- Shields a brittle ring magnet on an air piston from the end-stop's blows.
- Front: seats on the rod's shoulder, whose flat is 4.35 mm outside, around a 3.47 mm spigot. A rubber stop washer, 8 x 4.8 x 1 mm, lies on the same face.
- Rear: the piston's step, 6.8 mm in diameter, presses against it. The magnet, 11 x 7 x 2 mm, begins 0.2 mm further back.
- Surroundings: 12 mm cylinder bore, which it must not touch.
- Switches outside the cylinder read the magnet, so its field must not be diverted.
- Load: about 330 N of steady clamping, plus 79 N of piston push, which goes to the washer at each opening stop or to the rod's shoulder if a jaw is blocked.
- Annual need: 3,000.

Steel would draw the magnet's field away from the switches, so the disc is brass, turned and parted from bar.

Its diameter is 11.5 mm. That covers the 11 mm magnet completely and leaves 0.25 mm all round to the cylinder wall. A 0.3 mm chamfer breaks the front edge.

The 3.5 mm bore centres it on the spigot. Its front edge has a 0.2 mm chamfer to clear the corner at the rod's shoulder. The seat that remains is a ring from 3.9 to 4.35 mm, and 330 + 79 N over 2.9 mm² gives at most about 140 MPa. This is the most heavily pressed face, and hard-drawn brass bears it.

At 1 mm thick, the disc carries the washer's push into the piston's step and keeps it off the magnet.

The part in CadQuery (millimetres):

```python
"""Magnet cap."""

import cadquery as cq

EDGE_BREAK = 0.2
LEAD_IN = 0.3
MAGNET_CAP_D, MAGNET_CAP_T = 11.5, 1
SPIGOT_D = 3.5

result = (
    cq.Workplane("XY")
    .circle(MAGNET_CAP_D / 2)
    .circle(SPIGOT_D / 2)
    .extrude(MAGNET_CAP_T)
    .faces("<Z").edges(cq.selectors.RadiusNthSelector(-1)).chamfer(LEAD_IN)
    .faces("<Z").edges(cq.selectors.RadiusNthSelector(0)).chamfer(EDGE_BREAK)
)
```
